This lever turns a foam elevon, about 55 mm deep, by 20 degrees each way. From the hinge axis, the elevon's flat glue seat lies 4.5 mm below, and a 4 mm carbon tube that stiffens the elevon runs parallel to the axis, 25 mm behind and 4.5 mm below it. A rod from ahead ends in a clevis 5 mm high, with a 2.2 mm slot that reaches 8 mm ahead of its 1.6 mm pin; it is driven by a 13.5 mm servo arm that swings 42 degrees each way, and pushes with up to 18 N in a jam. The ground comes no nearer than 38 mm below the axis on landing. The programme uses 6,000 a year.

The servo moves the rod 13.5 × sin 42° = 9.0 mm, so 20 degrees of elevon needs a lever of 26 mm. The pin's hole lies that far straight below the hinge axis, which keeps the throws up and down alike. A second hole at 21 mm gives more throw, about 27 degrees up and 25 down. On the way down the lever's round tip swings forward, towards the end of the clevis's slot. With a radius of 3.4 mm it would meet that end past 21 degrees, and at full throw they would overlap by 0.3 mm. The tip's radius is therefore 2.8 mm, which clears the slot's end by 0.3 mm and leaves 1.9 mm of nylon round the pin's hole.

The foam is the weak side. In a jam 18 N acts 21.5 mm below the seat, or 387 N mm. A foot 36 mm wide and 26 mm long keeps the pull on the foam near 6 × 387 / (36 × 26²) = 0.10 MPa. A half-round saddle across the foot is glued to the carbon tube, which spreads the twist along the elevon.

Blade, foot and saddle are 1.8 mm thick, so the blade runs freely in the clevis. Glass-filled nylon keeps it stiff at that thickness.

The mould parts through the blade's middle plane. The foot and saddle taper 0.6 degrees to both sides from there. The lowest point is 28.8 mm below the axis, clear of the ground.

The model, in CadQuery:

```python
"""Horn. Drawn in the hinge's frame, with the blade in the plane x = 0."""

import math
import cadquery as cq

GLUE = 0.1  # room for glue on a tube's diameter, of which the saddle takes half
HORN_R = 26
HORN_SEAT = -4.5
HORN_FOOT = (36, 26)
HORN_T = 1.8
HORN_FOOT_V = -20
TORQUE_D = 4
TORQUE_V = -25
PIN_D = 1.6
PIN_PLAY = 0.15


def tan(degrees):
    return math.tan(math.radians(degrees))


def double_cone(middle, end, length):
    """A round bar along the torque tube, with one radius in the middle and another at both ends."""
    return (
        cq.Workplane("XZ", origin=(0, TORQUE_V, HORN_SEAT))
        .polyline([(-length, 0), (-length, end), (0, middle), (length, end), (length, 0)])
        .close()
        .revolve(360, (0, 0), (1, 0))
    )


(wide, long), tip = HORN_FOOT, 2.8  # the tip's radius clears the end of the clevis's slot from the second hole too
front, rear = HORN_FOOT_V + long / 2, HORN_FOOT_V - long / 2
seat = (TORQUE_D + GLUE / 2) / 2

# saddle for the torque tube
above = cq.Workplane("XY", origin=(0, TORQUE_V, HORN_SEAT - HORN_T / 2)).box(
    2 * wide, long, long, centered=(True, True, False)
)
saddle = double_cone(seat + HORN_T, seat + HORN_T - wide / 2 * tan(0.6), wide / 2).cut(above)

foot = (
    cq.Workplane("YZ", origin=(0, HORN_FOOT_V, HORN_SEAT - HORN_T / 2))
    .rect(long, HORN_T)
    .extrude(wide / 2, both=True, taper=0.6)
)

blade = (
    cq.Workplane("YZ")
    .polyline([
        (front - 1, HORN_SEAT - 1),
        (rear + 2, HORN_SEAT - 1),
        (-0.7 * tip, -HORN_R - 0.7 * tip),
        (0.9 * tip, -HORN_R + 0.4 * tip),
    ])
    .close()
    .extrude(HORN_T / 2, both=True)
    .moveTo(0, -HORN_R)
    .circle(tip)
    .extrude(HORN_T / 2, both=True)
    .pushPoints([(0, -HORN_R), (-3.5, 5 - HORN_R)])
    .circle((PIN_D + PIN_PLAY) / 2)
    .cutThruAll()
)

result = saddle.union(foot).union(blade).cut(double_cone(seat, seat + wide * tan(0.6), wide))
```
